This part forms the front of a high-vacuum chamber, and the door closes on it.

Datum is the centre of the sealing face, x right, y up. Behind the part comes the chamber's stainless shell, 332 mm high over its 16 mm floor and 14 mm lid. Its 4 mm side walls are 324 mm apart over the outside. The joint must be leak-tight.

The door carries a 6 mm rubber cord on a line of 322 × 304 mm, and the air presses it on with 0.1 × 322 × 304 = 9.8 kN. Parts up to 160 mm wide must pass inside.

M5 screws enter the side faces 7.5 mm behind the sealing face: for two hinge leaves at x −180, heights ±78 and ±94, and for the latch fork at x 180, heights ±14. M3 screws hold a door switch from behind at (173, −122) and (173, −142).

Yearly need: 40.

The face must be flat where the cord runs, yet the part is welded to a thin shell that pulls it as it cools. So it is laser-cut from 304 plate and welded in first. The sealing face and the hinge and latch holes are machined afterwards.

It measures 360 × 332 mm and finishes 15 mm thick. That leaves 5 mm of metal on each side of the M5 threads in its edges, which are 12 mm deep.

The opening is 280 × 270 mm with 10 mm corners. Inside the cord there remains a flat land of 18 mm at the sides and 14 mm above and below. At the sides the cord runs within 1 mm of the walls' middle, so its load hardly bends the flange.

The switch's two holes go 7 mm in from the back. Stainless 304 welds to the shell and can be polished for vacuum.

The model, in OpenSCAD:

```openscad
// Door flange.

$fn = 96;

CHAMBER_HIGH = 332;
FLANGE_WIDE = 360;
FLANGE_T = 15;
OPENING = [280, 270];
OPENING_R = 10;
HINGE_STEP = 86;
DOOR_SWITCH_AT = [173, -132];
BOTH = [-1, 1];

BODY_LEAF_SCREW = 8;
FORK_SCREW = 14;
SWITCH_SCREWS = [for (s = BOTH) [0, s * 10]];

eps = 0.01;

module rounded_rectangle(size, r) {
    offset(r)
        square([size[0] - 2 * r, size[1] - 2 * r], center = true);
}

// M5 holes in the left or right edge of the flange.
module edge_holes(side, heights, z) {
    depth = 12;
    for (y = heights)
        translate([side * (FLANGE_WIDE / 2 - depth), y, z])
            rotate([0, side * 90, 0])
                cylinder(d = 5, h = depth + eps);
}

difference() {
    translate([0, 0, -FLANGE_T])
        linear_extrude(FLANGE_T)
            difference() {
                square([FLANGE_WIDE, CHAMBER_HIGH], center = true);
                rounded_rectangle(OPENING, OPENING_R);
            }

    edge_holes(-1, [for (i = BOTH, j = BOTH) i * HINGE_STEP + j * BODY_LEAF_SCREW], -FLANGE_T / 2);
    edge_holes(1, [for (s = BOTH) s * FORK_SCREW], -FLANGE_T / 2);

    // Door switch
    for (p = SWITCH_SCREWS)
        translate([DOOR_SWITCH_AT[0] + p[0], DOOR_SWITCH_AT[1] + p[1], -FLANGE_T - eps])
            cylinder(d = 3, h = 7 + eps);
}
```
